The rear body closes the vane chamber of a pneumatic swing actuator and carries the shaft's small rear bearing. Measured from the joint face, it enters a 20 mm seat 1.5 mm deep, where it must close the chamber without a gap at the bore, and covers a 1 mm O-ring that lies round that seat in a groove 0.65 mm deep; it continues the 18 mm chamber to 4 mm behind the joint, where a 2.4 mm divider pin enters 6.7 mm off-axis toward one of the screws, seals a 5.5 mm shaft neck with a 5.5 x 1.5 mm O-ring and an 8 x 0.5 mm back-up ring, and holds a 4 x 8 x 3 mm bearing whose rear face lies at 10.6 mm, with the 4 mm shaft passing out behind. Three M2.5 screws on a 26 mm circle hold it, a switch unit may later be screwed on between them on the same circle, air reaches 1.05 MPa, stop blows put 98 N on the bearing, and 6,000 are needed a year.

Everything that must run true, spigot, chamber and bearing seat, is turned in one chucking from 6061; then the notches are milled and the part is anodised.

The outer joint face stands 0.1 mm back, so the screws seat the spigot's end and close the seam at the chamber. That leaves the joint's 1 mm O-ring 0.75 mm, a squeeze of 25%, which seals the gap to the outside. The O-ring's pocket is 8.2 mm, which squeezes the cord 10% and lets the 8 mm bearing pass to its 7.99 mm press seat without touching. A 6.6 mm relief behind that seat clears the turning inner ring.

The body is 31.5 across and 13 long from joint to rear face. Three notches, 3 mm deep, sink the 2.5 mm screw heads below the rear face. Three more, 6 mm wide, take the switch unit's lugs, with M2.5 threads in their floors, so a unit in the field can be extended without opening the chamber. A 2.5 mm hole in the chamber's end wall takes the divider's pin.

The part in OpenSCAD (millimetres):

```openscad
// Rear body. Origin in the joint face, with z toward the spigot's end.
//
// JOINT_Z, CHAMBER_Z, REAR_SEAT_Z and BACKUP_Z count from a face of the body in front, 24 mm ahead of the joint.

$fn = 96;
eps = 0.01;

DRILL_POINT = 140;
EDGE = 0.3;  // edge break and lead-in
REAR_BEARING = [4, 8, 3, 5.5];  // MR84
REAR_SEAT_D = REAR_BEARING[1] - 0.01;
BODY_L = 23;
PAD_H = 1;
JOINT_Z = -BODY_L - PAD_H;
CHAMBER_D = 18;
CHAMBER_L = 11;
CHAMBER_R = 0.8;
MOUTH_D = 18.6;  // each half's lead-in; vane lip and divider seal swell to fill the two at the seam
MOUTH_L = 1;
GLAND_D = 8.2;  // the O-rings' pockets, which the rear bearing passes without touching
HUB_D = 8.8;  // each pocket's lead-in opens to the hub's diameter, wider than the O-ring
GLAND_LEAD = 0.8;
SPIGOT_D = 20;
SPIGOT_H = 1.5;
SPIGOT_PLAY = 0.04;
CHAMBER_Z = JOINT_Z + SPIGOT_H;
JOINT_GAP = 0.1;  // the bodies seat on the spigot's end, so that no air passes behind the vane's lip along the seam
REAR_D = 31.5;
REAR_L = 13;
REAR_BOSS_D = 9;
REAR_BOSS_H = 1.5;
SHAFT_HOLE_D = 4.5;
REAR_CIRCLE = 26;
NOTCH_DEPTH = 3;
SCREW_NOTCH_W = 5.5;
SCREW_ANGLES = [90, 210, 330];
LUG_NOTCH_W = 6;
LUG_ANGLES = [30, 150, 270];
CLEAR_M25 = 2.7;
// Drilled holes: the drill and its full depth, then the thread and its depth
LUG_HOLE = [2.05, REAR_L - NOTCH_DEPTH, 2.5, 6.5];
REAR_SEAT_Z = -34.6;  // the rear bearing's shoulder
REAR_RELIEF_D = 6.6;  // clears its inner ring
REAR_RELIEF_H = 0.4;
BACKUP_Z = REAR_SEAT_Z + REAR_BEARING[2];
DIVIDER_PIN_R = (CHAMBER_D + HUB_D) / 4;
DIVIDER_HOLE = [2.5, 1.8, 0, 0];

// What a drilled hole takes away, below z = 0.
module cutter(hole) {
    r = hole[0] / 2;
    depth = hole[1];
    rotate_extrude()
        polygon([[0, eps], [r, eps], [r, -depth], [0, -depth - r / tan(DRILL_POINT / 2)]]);
    if (hole[2] > 0)
        translate([0, 0, -hole[3]])
            cylinder(d = hole[2], h = hole[3] + eps);
}

CHAMBER_REAR = CHAMBER_Z - CHAMBER_L / 2 - JOINT_Z;
REAR_SEAT = REAR_SEAT_Z - JOINT_Z;
REAR_SEAT_MOUTH = BACKUP_Z - JOINT_Z;
SPIGOT_R = (SPIGOT_D - SPIGOT_PLAY) / 2;

// The half section's (radius, z) corners, from the spigot's end round the outside and back up the bore
REAR_OUTLINE = [
    [SPIGOT_R - 0.15, SPIGOT_H],
    [SPIGOT_R, SPIGOT_H - EDGE],
    [SPIGOT_R, -JOINT_GAP],
    [REAR_D / 2 - 0.15, -JOINT_GAP],
    [REAR_D / 2, -JOINT_GAP - 0.15]
];
REAR_END = [
    [REAR_D / 2, 0.2 - REAR_L],
    [REAR_D / 2 - 0.2, -REAR_L],
    [REAR_BOSS_D / 2, -REAR_L],
    [REAR_BOSS_D / 2, EDGE - REAR_L - REAR_BOSS_H],
    [REAR_BOSS_D / 2 - EDGE, -REAR_L - REAR_BOSS_H],
    [SHAFT_HOLE_D / 2, -REAR_L - REAR_BOSS_H]
];
REAR_GLAND = [
    [SHAFT_HOLE_D / 2, REAR_SEAT - REAR_RELIEF_H],
    [REAR_RELIEF_D / 2, REAR_SEAT - REAR_RELIEF_H],
    [REAR_RELIEF_D / 2, REAR_SEAT],
    [REAR_SEAT_D / 2, REAR_SEAT],
    [REAR_SEAT_D / 2, REAR_SEAT_MOUTH - EDGE],
    [GLAND_D / 2, REAR_SEAT_MOUTH],
    [GLAND_D / 2, CHAMBER_REAR - GLAND_LEAD],
    [HUB_D / 2, CHAMBER_REAR]
];
REAR_CHAMBER = [
    for (a = [-90 : 5 : 0])
        [CHAMBER_D / 2 - CHAMBER_R + CHAMBER_R * cos(a), CHAMBER_REAR + CHAMBER_R + CHAMBER_R * sin(a)],
    [CHAMBER_D / 2, SPIGOT_H - MOUTH_L],
    [MOUTH_D / 2, SPIGOT_H]
];

// Radial slots, round about the screw circle and open at the rim.
module notches(width, angles) {
    for (angle = angles)
        rotate(angle)
            hull()
                for (x = [0, width])
                    translate([REAR_CIRCLE / 2 + x, 0])
                        circle(d = width);
}

floor_z = NOTCH_DEPTH - REAR_L;

difference() {
    rotate_extrude()
        polygon(concat(REAR_OUTLINE, REAR_END, REAR_GLAND, REAR_CHAMBER));

    translate([0, 0, -REAR_L - eps])
        linear_extrude(NOTCH_DEPTH + eps) {
            notches(SCREW_NOTCH_W, SCREW_ANGLES);
            notches(LUG_NOTCH_W, LUG_ANGLES);
        }

    for (angle = SCREW_ANGLES)
        rotate(angle)
            translate([REAR_CIRCLE / 2, 0, floor_z - eps])
                cylinder(d = CLEAR_M25, h = REAR_L - NOTCH_DEPTH + 2 * eps);

    for (angle = LUG_ANGLES)
        rotate(angle)
            translate([REAR_CIRCLE / 2, 0, floor_z])
                rotate([180, 0, 0])
                    cutter(LUG_HOLE);

    translate([0, DIVIDER_PIN_R, CHAMBER_REAR])
        cutter(DIVIDER_HOLE);
}
```
